An alumina tile of 54 x 42 x 0.63 mm carries the DC side of a rectifier circuit, and its underside needs a metal face by which it can be soldered to a copper base. The heat of two 14 mm square chips, 110 W each, passes through this face. On the tile's upper side, copper conductors 0.3 mm thick fill most of a centred area of 51 x 39 mm. The face is joined to the tile at furnace heat, and the tile must not bow as it cools. At least 1 mm of bare ceramic has to remain round the edge for insulation. Production takes 50,000 a year.

Bowing settles the main sizes. Copper shrinks more than alumina, so the underside gets the same 0.3 mm thickness and the same 51 x 39 mm outline as the conductors above, and the two pulls nearly balance. The gap between the upper conductors leaves a small difference.

That outline keeps 1.5 mm of ceramic bare all round. The foil is one unbroken sheet, since the whole underside is at the base's potential and any gap would only hinder the heat.

Oxygen-free copper is used because ordinary copper can turn brittle in a brazing furnace that contains hydrogen. The foil is blanked from strip, with corners rounded to 1 mm, and brushed free of burrs, as it is too limp to tumble.

CAD program (build123d, mm):

```python
"""Backing foil."""

from build123d import *

FOIL_T = 0.3
FOIL_R = 1
FOIL_L = 39
DC_FOIL_W = 51
length = DC_FOIL_W
width = FOIL_L
thickness = FOIL_T
radius = FOIL_R

with BuildPart() as piece:
    with BuildSketch():
        RectangleRounded(length, width, radius)
    extrude(amount=thickness)

result = piece.part
```
